A 400 W servo drives a ball screw through an HTD 5M belt, 15 mm wide, and this is the pulley on the motor. The ratio is 1:1 to a 28-tooth pulley. That one is plain, so the belt must be guided here.

Distances are from the motor's mounting face. The shaft is 14 mm in diameter and ends at 30. A keyless bush, 14 x 28 x 16, sits on it from 14 to 30, and its screw heads stand 3 mm further out; they are tightened from the shaft's end. The belt's middle runs at 24. The room begins at 12 and ends at 47.

Two pressed aluminium rings guide the belt: 1 mm thick, 36.3 mm hole, 48 mm outside. They must stay on the pulley for good.

Speed is 3,000 rpm with frequent reversals, torque 1.27 N m rated and 3.8 N m peak, and the belt's standing pull 180 N. The drive is enclosed and dry. Plan for 1,000 a year.

I turn the pulley from 6061-T6 bar, cut the teeth and anodise it. Aluminium has about a third of steel's inertia, which helps a drive that reverses often, and it can be staked cold.

The 28 teeth give a pitch radius of 5 x 28 / 2π = 22.3 mm and an outside diameter of 43.42 mm. Peak torque pulls the belt with 3.8 / 0.0223 = 170 N, shared by about 14 teeth. The toothed part is 17 mm wide, so the belt has 1 mm of play on each side between the guide rings.

A 36 mm hub stands out 1.5 mm at each end and centres the rings. A ring punch sinks a groove into the hub's end face and spreads its edge to 37.2 mm, over the ring's 36.3 mm hole. This needs no screws.

The bore is 28 H7 and leaves 5.6 mm of metal under the tooth grooves. At 20 mm overall, the pulley also encloses the bush's screw heads: 16 + 3 = 19 mm.

The model, in CadQuery:

```python
"""Motor pulley. A ring punch sinks a groove into each end of the hub, which spreads a bead over the flange.

Origin: the pulley's middle, 24 mm from the motor's mounting face; +Z points to the shaft's end.
"""

from math import hypot, pi
import cadquery as cq

EDGE = 0.5
TOOTH_PITCH = 5
PULLEY_TEETH = 28
PITCH_R = TOOTH_PITCH * PULLEY_TEETH / (2 * pi)
CORD_OFFSET = 0.57
GROOVE_W = 3.3
GROOVE_DEPTH = 2.1
TIP_R = 0.3
PULLEY_R = PITCH_R - CORD_OFFSET
PULLEY_W = 17
FLANGE_T = 1
HUB_D = 36
STAKE_D = 37.2
STAKE_H = 0.5
STAKE_GROOVE_D = 34.5
MOTOR_BUSH_D = 28
PULLEY_L = PULLEY_W + 2 * (FLANGE_T + STAKE_H)
SIDES = (-1, 1)


def bore(body, d):
    """A seat with a lead-in."""
    return (
        body.faces(">Z").workplane().hole(d)
        .faces(">Z").edges(cq.selectors.RadiusNthSelector(0)).chamfer(EDGE)
    )


def ring(bore_d, outer_d, length, z):
    return (
        cq.Workplane("XY", origin=(0, 0, z))
        .circle(outer_d / 2)
        .circle(bore_d / 2)
        .extrude(length)
    )


def toothed_rim():
    """HTD 5M teeth, with a groove on +Y."""
    return (
        cq.Workplane("XY", origin=(0, 0, -PULLEY_W / 2))
        .circle(PULLEY_R)
        .extrude(PULLEY_W)
        .polarArray(PULLEY_R, 90, 360, PULLEY_TEETH)
        .slot2D(2 * GROOVE_DEPTH, GROOVE_W)
        .extrude(PULLEY_W, combine="cut")
        .edges("|Z")
        .filter(lambda e: hypot(e.Center().x, e.Center().y) > PULLEY_R - 0.01)
        .fillet(TIP_R)
    )


def pulley_blank(bore_d):
    """A pulley about Z, without flanges."""
    hub = cq.Workplane("XY").circle(HUB_D / 2).extrude(PULLEY_L / 2, both=True)
    return bore(hub.union(toothed_rim()), bore_d)  # H7, for the keyless bush


stake_grooves = (
    cq.Workplane("XZ")
    .pushPoints([(STAKE_GROOVE_D / 2, way * PULLEY_L / 2) for way in SIDES])
    .polygon(4, 2 * STAKE_H)
    .revolve(360, (0, 0, 0), (0, 1, 0))
)

result = (
    pulley_blank(MOTOR_BUSH_D)
    .union(ring(HUB_D, STAKE_D, STAKE_H, -PULLEY_L / 2))
    .union(ring(HUB_D, STAKE_D, STAKE_H, PULLEY_L / 2 - STAKE_H))
    .cut(stake_grooves)
)
```
